An idler gear hangs under a 4 mm steel plate and turns on an 8 × 19 × 6 mm ball bearing, pressed into it flush on both sides. Needed is the fixed axle that holds the bearing's inner ring, about 11.5 mm outside, to the plate's 8 mm hole, with a 1 mm shim between ring and plate. Each of the gear's two meshes pushes with up to 130 N. A guard's floor lies only 1.9 mm below the bearing, while above the plate there is room for a fastener. The drive works outdoors on a machine built 50 times a year.

With so little room below, everything that needs height goes above the plate. The stud's head is 1.5 mm thick and clears the guard by 0.4 mm; at 11 mm across it bears on the inner ring alone.

The shank is 7.98 mm thick and slides into bearing and plate. It is 10.7 mm long, 0.3 mm less than bearing, shim and plate together, so a washer and M4 screw from above clamp the stack and not the stud's end. The M4 thread is 8 mm deep. Should both meshes push the same way, 260 N at 4 mm from the plate bends the hollow shank with 22 MPa. Stainless 304 bears that easily and needs no plating on a fitted diameter. It is turned from bar, tapped and parted off.

The part in build123d (millimetres):

```python
"""Idler stud."""

from collections import namedtuple
from build123d import *

DOWN = (0, 0, -1)
Holes = namedtuple("Holes", "kind d depth way spots through sink", defaults=(False, 0))
PITCH = {2.5: 0.45, 3: 0.5, 4: 0.7, 5: 0.8, 10: 1.5, 12: 1.75}  # ISO metric coarse
CLEARANCE = {2.5: 2.9, 3: 3.4, 4: 4.5}
COUNTERBORE = {2.5: 5.3, 3: 6.4, 4: 7.5}  # for ISO 4762 heads
COUNTERSINK = 2.24  # ISO 10642 head, times the thread
CORE_EXTRA = 2  # pitches of core hole beyond a blind thread
PILOT_UNDER, PILOT_EXTRA = 0.2, 0.6  # the drilled hole before a reamer: so much smaller and deeper
LEAD_IN, GUIDE_SINK = 0.4, 1  # a guide hole is countersunk, so that its pin finds it by hand
SHAFT_SLIP = 0.02
GEAR_FACE = 6
SMALL_BEARING = (8, 19, 6)
PLATE_T = 4
SHIM_D = 11
SHIM_T = 1
STUD_HEAD_T = 1.5
STUD_DRAW = 0.3


def facing(spot, way):
    """A place at the spot whose -z runs along way."""
    return Plane(origin=spot, z_dir=-Vector(way)).location


def lead_in(d):
    return 0.3 if d > 2.5 else 0.2


def drill(*sets):
    """Cuts sets of holes into the piece that is being built."""
    for holes in sets:
        r, depth = holes.d / 2, holes.depth
        with Locations(*[facing(spot, holes.way) for spot in holes.spots]):
            if holes.kind == "countersunk":
                CounterSinkHole(CLEARANCE[holes.d] / 2, COUNTERSINK * r, depth, 90)
            elif holes.kind == "counterbored":
                CounterBoreHole(CLEARANCE[holes.d] / 2, COUNTERBORE[holes.d] / 2, holes.sink, depth)
            elif holes.kind == "guide":
                CounterSinkHole(r, r + GUIDE_SINK, depth, 90)
            else:
                Hole(r, depth)
            if holes.kind in ("reamed", "bored"):
                lead = lead_in(holes.d)
                Cone(r - lead, r + lead, 2 * lead, align=(Align.CENTER, Align.CENTER, Align.MAX), mode=Mode.SUBTRACT)
            if holes.kind == "tapped" and not holes.through:
                Hole(r - PITCH[holes.d] / 2, depth + CORE_EXTRA * PITCH[holes.d])
            if holes.kind == "reamed" and not holes.through:
                Hole(r - PILOT_UNDER / 2, depth + PILOT_EXTRA)


def outline(points, plane=Plane.XY):
    with BuildSketch(plane) as shape:
        with BuildLine():
            Polyline(*points, close=True)
        make_face()
    return shape.sketch


def turned(points):
    """Half a round piece's section, as (radius, z), ready to be revolved about Z."""
    return outline(points, Plane.XZ)


IDLER_STUD_R, IDLER_STUD_L = (SMALL_BEARING[0] - SHAFT_SLIP) / 2, GEAR_FACE + SHIM_T + PLATE_T - STUD_DRAW  # ends short, so that its screw clamps bearing, shim and plate
IDLER_STUD_SECTION = [(0, -STUD_HEAD_T), (SHIM_D / 2, -STUD_HEAD_T), (SHIM_D / 2, 0), (IDLER_STUD_R, 0), (IDLER_STUD_R, IDLER_STUD_L - LEAD_IN), (IDLER_STUD_R - LEAD_IN, IDLER_STUD_L), (0, IDLER_STUD_L)]
IDLER_STUD_THREAD = Holes("tapped", 4, 8, DOWN, [(0, 0, IDLER_STUD_L)])

with BuildPart() as stud:
    revolve(turned(IDLER_STUD_SECTION), Axis.Z)
    drill(IDLER_STUD_THREAD)

result = stud.part
```
